This hollow shaft is the fast axis of a robot's shoulder joint. Distances run from its front end:

- 0 to 7.5 mm: reducer's wave generator, bore 14 mm, pressed on
- 8 to 11 mm: lip seal for a 15 mm shaft
- 12.5 to 17.5 and 42 to 47 mm: ball bearings 15 x 24 x 5
- 21.5 to 38.5 mm: motor rotor, bore 33 mm, bonded
- 47 to 54 mm: brake hub, bore 14 mm, pressed on
- 54 to 59.7 mm: nut with an encoder ring, tightened against the brake hub; a plain bore centres it on the ground shaft up to 56 mm, and its thread M14 x 1 follows

An 8 mm tube turns slowly inside. It needs a 12 x 3 mm lip seal in front and a 10 mm plain bush behind.

The shaft runs at 3,000 rpm and carries 1.8 N m at peak. Motor and encoder must run true. 160 are needed a year.

Seal, bearings and pressed hubs want a hard-wearing, accurate surface, so I take 42CrMo4. It is turned with stock on the journals and seats, then hardened and tempered to about 45 HRC, as the seal's lip would wear a groove in soft steel. Journals and seats are then ground in one set-up to run true to each other.

The diameters step down from the rotor to both ends, so everything slides on from its own side. Hub seats are 14.03 mm for a press fit and bearing journals 15.01 mm. The rotor's seat is 32.97 mm, which leaves a film for adhesive; a collar 1 mm higher stops the rotor. Shoulders of 17.5 mm locate the bearings' inner rings.

The nut's thread reaches forward to 56 mm, and its 14.03 mm seat on the shaft ends at 55.5 mm. If the shaft's thread ran right up to that seat, it would have only 0.5 mm, half a pitch, to run out in, and the nut could bind before it reaches the brake hub. So a groove of 12.4 mm diameter parts them from 55.5 to 57 mm. That leaves 2.7 mm of thread and a 1.2 mm wall. A 0.2 mm chamfer on the seat's edge leads the brake hub and the nut on.

The bore is 10 mm, opened to 12 mm for the front seal. That leaves a 1 mm wall under the wave generator. At 1.8 N m its shear stress is 1,800 x 7 / 1,736 = 7 MPa.

CAD program (CadQuery, mm):

```python
"""Shoulder rotor shaft. Its axis is z; the front end lies at z = -23.3, and the shaft runs from there down to z = -83."""

import math
import cadquery as cq

SLIP, TIGHT, JOURNAL = 0.03, 0.03, 0.01  # off a spigot that slides in; on a shaft under a pressed hub; on a journal under a ball bearing
BACKING_T = 1.5  # ground disc between the flexspline's boss and the output bearing's inner ring
SPRING_H = 0.7
SPRING_LIP, SHIELD_LIP = 0.8, 1.5  # the rear ball bearing lies between the end shield's lip and the brake, and takes the reducer's thrust both ways
SHAFT_BORE, SHAFT_END, BALL_BEARING = 10, 14, (15, 24, 5)  # 6802
SEAL_SEAT = 4
LIP_SEAL = (12, 3)
SHIELD_T = 5
BRAKE_T = 11
SPACER_L = 3
BRAKE_HUB_L = 7
CODE_GAP = 1.3
HUB_PILOT = 2
HUB_GROOVE = (12.4, 1.5)  # diameter and width of the undercut between the encoder nut's seat and its thread
MOTOR_HUB_L = BRAKE_T + SPACER_L - CODE_GAP - BRAKE_HUB_L
HUB_THREAD_L = MOTOR_HUB_L - HUB_PILOT

gear_width, gear_depth = 7.5, 28.8
motor_stack, motor_length, motor_bore = 13, 22, 33
wall = 14.5  # from the circular spline to the rotor

gear_z = -BACKING_T - gear_depth
spring_z = gear_z - SEAL_SEAT - SPRING_LIP - SPRING_H
rotor_z = gear_z - wall
stack_z = rotor_z - 2
overhang = (motor_length - motor_stack) / 2
shield_z = stack_z - motor_stack - max(overhang + 1, 5)
brake_z = shield_z - SHIELD_T
board_z = brake_z - BRAKE_T - SPACER_L
shaft_from = gear_z + gear_width - 0.5
shaft_to = board_z + CODE_GAP


def chamfered(points):
    """An outline whose corners (r, z, c) are broken by c."""
    out = []
    for before, p, after in zip(points[-1:] + points[:-1], points, points[1:] + points[:1]):
        if len(p) == 2:
            out.append(p)
            continue
        for q in (before, after):
            f = p[2] / math.dist(p[:2], q[:2])
            out.append((p[0] + f * (q[0] - p[0]), p[1] + f * (q[1] - p[1])))
    return out


# Wave generator, shaft seal, front bearing, rotor, rear bearing and brake hub follow each other on it; the encoder nut goes on its threaded end.
end, journal, collar, seat = (SHAFT_END + TIGHT) / 2, (BALL_BEARING[0] + JOURNAL) / 2, 8.75, (motor_bore - SLIP) / 2
front, back, rotor_end = shaft_from, shaft_to, rotor_z - motor_stack - 4
first, second = spring_z - BALL_BEARING[2], brake_z + BALL_BEARING[2]
flank = second + SHIELD_LIP + 0.7
nose, thread = min(rotor_z, first - 0.5), back + HUB_THREAD_L
groove, groove_end = HUB_GROOVE[0] / 2, thread + 0.5 - HUB_GROOVE[1]

outline = [
    (SHAFT_BORE / 2, front - LIP_SEAL[1]),
    (LIP_SEAL[0] / 2, front - LIP_SEAL[1]),
    (LIP_SEAL[0] / 2, front, 0.3),
    (end, front, 0.3),
    (end, gear_z - 0.5),
    (journal, gear_z - 1),
    (journal, first),
    (collar, first),
    (collar, nose),
    (seat, nose, 0.4),
    (seat, rotor_end),
    (seat + 1, rotor_end),
    (seat + 1, flank),
    (collar, flank),
    (collar, second),
    (journal, second),
    (journal, brake_z + 0.6),
    (end, brake_z + 0.1),
    (end, thread + 0.5, 0.2),
    (groove, thread + 0.5),
    (groove, groove_end),
    (SHAFT_END / 2, groove_end),
    (SHAFT_END / 2, back, 0.6),
    (SHAFT_BORE / 2, back, 0.3),
]

result = (
    cq.Workplane("XZ")
    .polyline(chamfered(outline))
    .close()
    .revolve(360, (0, 0, 0), (0, 1, 0))
)
```
